This is the middle body of a servo motor; it holds the stator and joins the front flange to the rear shield. Sizes run from its front end face and the shaft axis.
- Length 187 between the two neighbours. Their spigots, 97.96 in front and 100.96 at the rear, enter 8 and carry O-rings.
- Stator stack: rim 100.22 ±0.05, steel, from 37 to 127. Its winding starts at 27. It must hold 24 Nm, also at 135 °C.
- Four M5 screws run through on a 115 circle, 31° above and below the horizontal.
- Four M8 mounting bolts on a 130 circle at 45° need 16 mm clear for head and key.
- A 3 mm dowel at each end, 55 from the axis at 285°.
- A leak-test port for a bought 6 mm plug.
- Nothing may stand past the 116 square flange.
- 10,000 a year, in coolant spray.

The section is the same all along, so I extrude it in 6063-T6, saw it and face it to 187. The corners are notched with R12.5, which leaves nearly 9 mm from each bolt's centre. Voids of 6 mm for the long screws come with the extrusion, so nobody drills 187 mm deep. There are eight, alike on all four sides; four stay empty.

The bore grows rearward, 98, 100 and 101, so one chucking from the rear cuts all three. The housing is heated to 190 °C, which opens the seat by about 100 × 23e-6 × 170 = 0.39 mm; the stack then slides in from the rear and stops on the 1 mm shoulder at 37.

The seat is 100 H7, which gives 0.135 to 0.27 mm of interference. At 135 °C aluminium outgrows steel by about 100 × 11.5e-6 × 115 = 0.13 mm, so the loosest pair only just grips; that needs a hot torque test. The 6 mm port lies 18 from the front, between spigot and winding.

The part in CadQuery (millimetres):

```python
"""Housing."""

import math
import cadquery as cq

FLANGE = 116
FLANGE_T = 11
LEAD_IN = 0.5
HOUSING_END = 198
HOUSING_L = HOUSING_END - FLANGE_T
CROWN_R, LOBE_W, LOBE_EDGE, NOTCH_R = 150, 72, 1.5, 12.5
FRONT_BORE, STATOR_BORE, REAR_BORE = 98, 100, 101
TIE_PCD = 115
TIE_ANGLE = 31
TIE_ANGLES = [TIE_ANGLE, 180 - TIE_ANGLE, 180 + TIE_ANGLE, -TIE_ANGLE]
VOID_ANGLES = TIE_ANGLES + [90 - a for a in TIE_ANGLES]  # the extrusion is alike on all four sides
VOID_D = 6  # wider than the 5.5 holes drilled in the rear shield for the same screws, for the extrusion's scatter
DOWEL_D = 3
DOWEL_R = 55
DOWEL_ANGLE = 285
DOWEL_REAM = 6
DOWEL_DRILL = 7
PLUG_X = 18
PLUG_Z = 29
PLUG_D = 6
SHEET, SHEETS, STACK_Z = 0.5, 180, 48
STACK_L = SHEET * SHEETS
STACK_END = STACK_Z + STACK_L


def tan(degrees):
    return math.tan(math.radians(degrees))


def polar(r, degrees):
    return r * math.cos(math.radians(degrees)), r * math.sin(math.radians(degrees))


def revolved(corners):
    """A half section (r, z), revolved about Z."""
    return cq.Workplane("XZ").polyline(corners).close().revolve(360, (0, 0), (0, 1))


def tapped(d, depth, drilled, pitch, point=140):
    """A blind hole, from z = 0 down: d wide to depth, then narrower by pitch. Here it cuts the reamed dowel holes, which have no thread."""
    core = (d - pitch) / 2
    return revolved([(0, 0), (d / 2, 0), (d / 2, -depth), (core, -depth), (core, -drilled + core / tan(point / 2)), (0, -drilled)])


DOWEL_AT = polar(DOWEL_R, DOWEL_ANGLE)


def crown(x):
    """Height of the top crown at x."""
    return FLANGE / 2 - CROWN_R + math.sqrt(CROWN_R**2 - x**2)


def body():
    """Four crowned faces; the corners are notched for the mounting bolts and their key."""
    top, side = FLANGE / 2, LOBE_W / 2
    edge = crown(side)

    def reach(e):
        return max(abs(e.Center().x), abs(e.Center().y))

    return (
        cq.Workplane("XY")
        .moveTo(-side, edge)
        .threePointArc((0, top), (side, edge))
        .lineTo(side, side)
        .lineTo(edge, side)
        .threePointArc((top, 0), (edge, -side))
        .lineTo(side, -side)
        .lineTo(side, -edge)
        .threePointArc((0, -top), (-side, -edge))
        .lineTo(-side, -side)
        .lineTo(-edge, -side)
        .threePointArc((-top, 0), (-edge, side))
        .lineTo(-side, side)
        .close()
        .extrude(HOUSING_L)
        .edges("|Z")
        .filter(lambda e: reach(e) > side + 1)
        .fillet(LOBE_EDGE)
        .edges("|Z")
        .filter(lambda e: reach(e) < side + 1)
        .fillet(NOTCH_R)
    )


def housing_bore():
    """Corners (r, z) from the rear end forward: rear spigot, stator seat with its shoulder, front spigot."""
    shoulder, seat_end = STACK_Z - FLANGE_T, STACK_END - FLANGE_T + 1
    return [(REAR_BORE / 2 + LEAD_IN, HOUSING_L), (REAR_BORE / 2, HOUSING_L - 3 * LEAD_IN), (REAR_BORE / 2, seat_end + 2), (STATOR_BORE / 2, seat_end),
            (STATOR_BORE / 2, shoulder), (FRONT_BORE / 2, shoulder), (FRONT_BORE / 2, 3 * LEAD_IN), (FRONT_BORE / 2 + LEAD_IN, 0)]


def plug_place():
    """On the top crown, square to it. PLUG_Z counts from the flange's mounting face, FLANGE_T in front of the housing, as do STACK_Z and HOUSING_END."""
    return cq.Plane(
        origin=(PLUG_X, crown(PLUG_X), PLUG_Z - FLANGE_T),
        xDir=(0, 0, 1),
        normal=(PLUG_X, math.sqrt(CROWN_R**2 - PLUG_X**2), 0),
    )


voids = (
    cq.Workplane("XY")
    .pushPoints([polar(TIE_PCD / 2, a) for a in VOID_ANGLES])
    .circle(VOID_D / 2)
    .extrude(HOUSING_L)
)
dowel_hole = tapped(DOWEL_D, DOWEL_REAM, DOWEL_DRILL, 0.2, 118)
plug_hole = cq.Workplane(plug_place()).circle(PLUG_D / 2).extrude(15, both=True)  # port for the leak test

housing = (
    body()
    .cut(voids)
    .cut(revolved([*housing_bore(), (0, 0), (0, HOUSING_L)]))
    .cut(dowel_hole.translate((*DOWEL_AT, HOUSING_L)))
    .cut(dowel_hole.rotate((0, 0, 0), (1, 0, 0), 180).translate((*DOWEL_AT, 0)))
    .cut(plug_hole)
)

result = housing
```
